- Fills the gap between two stacked bars of a toy car's chassis, so that the lower bar can't be pushed up.
- The gap is 8.2 mm high. One long upright pin passes through both bars and this piece.
- The pin's collar, 6 mm across, stands 0.85 mm up from a plane 0.1 mm above the lower bar. Above it the shank is 4.76 mm, with friction ribs to 4.92 mm.
- Around the pin's axis: a flat bar face 4.1 mm in front, and round eyes of 7.4 mm diameter centred 8 mm to the left and right.
- A child fits it by hand and may put it on either way up.
- 20,000 a year.

Either way up has to work, so both ends are the same: a plain round boss with a hole through it. At 7.4 mm diameter it clears the bar in front by 0.4 mm and the eyes by 0.6 mm. At 7.8 mm high it drops into the gap with 0.25 mm to spare above it, as the pin's collar holds it 0.15 mm off the lower bar.

The 4.9 mm hole lets the shank through, and the pin's ribs grip in it, so the piece doesn't rattle. Both ends have a 6.2 x 0.8 mm counterbore. Without it, the piece would ride 0.8 mm higher on the pin's collar and not fit the gap.

It is ABS from a two-part mould that parts at mid-height, with 1° of draft each way on the outside and 0.6° in the hole. The wall is about 1.25 mm, and 0.5 mm round the counterbores.

The model, in OpenSCAD:

```openscad
// Spacer. z runs up the pin's axis, from the piece's mid-height.

$fn = 96;

PITCH = 8;
BEAM_W = 7.4;
BEAM_H = 7.8;
// the grid's standard pin hole
HOLE = 4.9;
CBORE = 6.2;
CBORE_DEEP = 0.8;
CATCH = BEAM_H / 2 - CBORE_DEEP;  // from mid-height to the counterbore's floor
DRAFT = 1;
BORE_DRAFT = 0.6;
BORE_SLOPE = tan(BORE_DRAFT);
HOLE_MOUTH = [[HOLE / 2, CATCH], [CBORE / 2 - 0.02, CATCH], [CBORE / 2, PITCH / 2], [0, PITCH / 2]];

// The room of a pin hole along z, counterbored at both ends.
module pin_hole() {
    rotate_extrude()
        polygon(concat(
            [for (i = [len(HOLE_MOUTH) - 1 : -1 : 0]) [HOLE_MOUTH[i][0], -HOLE_MOUTH[i][1]]],
            [[HOLE / 2 - CATCH * BORE_SLOPE, 0]],
            HOLE_MOUTH
        ));
}

// A round boss one module high, drafted from its middle.
module eye() {
    lean = BEAM_H / 2 * tan(DRAFT);
    rotate_extrude()
        polygon([
            [0, -BEAM_H / 2],
            [BEAM_W / 2 - lean, -BEAM_H / 2],
            [BEAM_W / 2, 0],
            [BEAM_W / 2 - lean, BEAM_H / 2],
            [0, BEAM_H / 2]
        ]);
}

module spacer() {
    difference() {
        eye();
        pin_hole();
    }
}

spacer();
```
